Design the rear drive bar of a hand-driven laboratory jack, 2,000 a year: the nut for a greased, soft stainless M8 × 1.25 right-hand screw square across its middle, pulling scissor arms that swivel on its ends. From the middle outward, each side has two 5 mm arms with 8.1 mm holes, inner faces at 69.75 and 75.35 mm, with nylon rings of 9 × 14 × 0.5 mm inside and between them and of 1.2 mm outside, and 0.05 mm of play per face, set at assembly; a 90° cone on the screw's 8.5 mm middle must stop the bar at full height, and when closed, 15 mm washers sit from 68.5 mm outward on a parallel axis 16.4 mm above. The screw pulls up to 8.07 kN, half at each end, centred up to 76 mm out on a left-hand twin of the same design; spills are wiped off with water or ethanol.

This bar is a beam with a hole through its most loaded section. Half the pull, 4.04 kN, at 76 mm makes 307 N m. Beside the tapped hole a 20 mm bar keeps 323 mm³, so it sees 950 MPa; an 18 mm bar keeps about 204 mm³ and would see 1,500. I use 17-4PH stainless, turned, cross-drilled and tapped, then aged to 1,170 MPa yield. Much harder than the screw, it also resists galling.

On 8 mm journals the load sits 6.8 mm beyond the shoulder, giving about 550 MPa; 6 mm journals would pass yield. Root radii of 0.5 mm ease the stress at the step.

The shoulders are chamfered 2.5 mm; left square, they would hit the washers above when the jack closes.

Both mouths of the thread have 11 mm, 90° countersinks. Either leads the screw in and seats its cone, so the bar fits either way round. M5 studs take lock nuts that set the arms' play.

The model, in build123d:

```python
"""Rear crossbar. Tapped M8 right-hand across its middle."""

from build123d import *

ARM_WIDTH = 15
ARM_T = 5
SHOULDER_Y = 68.5
WASHER_T = 1.2
SHIM_T = 0.5
PLAY = 0.05  # at each face of an arm, set with the lock nut
INNER_Y = SHOULDER_Y + WASHER_T + PLAY
SHIM_Y = INNER_Y + ARM_T + PLAY
OUTER_Y = SHIM_Y + SHIM_T + PLAY
BAR_D = 20
BAR_CHAMFER = (BAR_D - ARM_WIDTH) / 2  # down to the arms' ends; it clears the washer above when closed
BAR_SHOULDER_Y = INNER_Y - PLAY - SHIM_T
BAR_JOURNAL = 8
BAR_FILLET = 0.5
JOURNAL_END = OUTER_Y + ARM_T - 0.2  # just inside the outer arm, so that the nut can take up the play
COUNTERSINK = 11  # 90 degrees, on both mouths of the tapped hole: lead-in, and seat for the spindle's middle
STUD_D = 5
STUD_END = 89
CHAMFER = 0.5
SPINDLE_D = 8


def studded_bar(diameter, shoulder, journal):
    """A bar along z with a shoulder, a journal and an M5 stud at each end."""
    with BuildPart() as bar:
        Cylinder(diameter / 2, 2 * shoulder)
        Cylinder(journal / 2, 2 * JOURNAL_END)
        Cylinder(STUD_D / 2, 2 * STUD_END)
        ends = bar.edges().filter_by(GeomType.CIRCLE).sort_by(Axis.Z)
        chamfer([ends[0], ends[-1]], CHAMFER)
    return bar.part


with BuildPart() as bar:
    add(studded_bar(BAR_D, BAR_SHOULDER_Y, BAR_JOURNAL))
    journals = bar.edges().filter_by(GeomType.CIRCLE).group_by(SortBy.RADIUS)[-2]
    fillet(journals.sort_by(Axis.Z)[1:3], BAR_FILLET)
    chamfer(bar.edges().filter_by(GeomType.CIRCLE).group_by(SortBy.RADIUS)[-1], BAR_CHAMFER)
    with PolarLocations(BAR_D / 2, 2), Locations(Plane.YZ):
        CounterSinkHole(SPINDLE_D / 2, COUNTERSINK / 2, counter_sink_angle=90)

result = bar.part
```
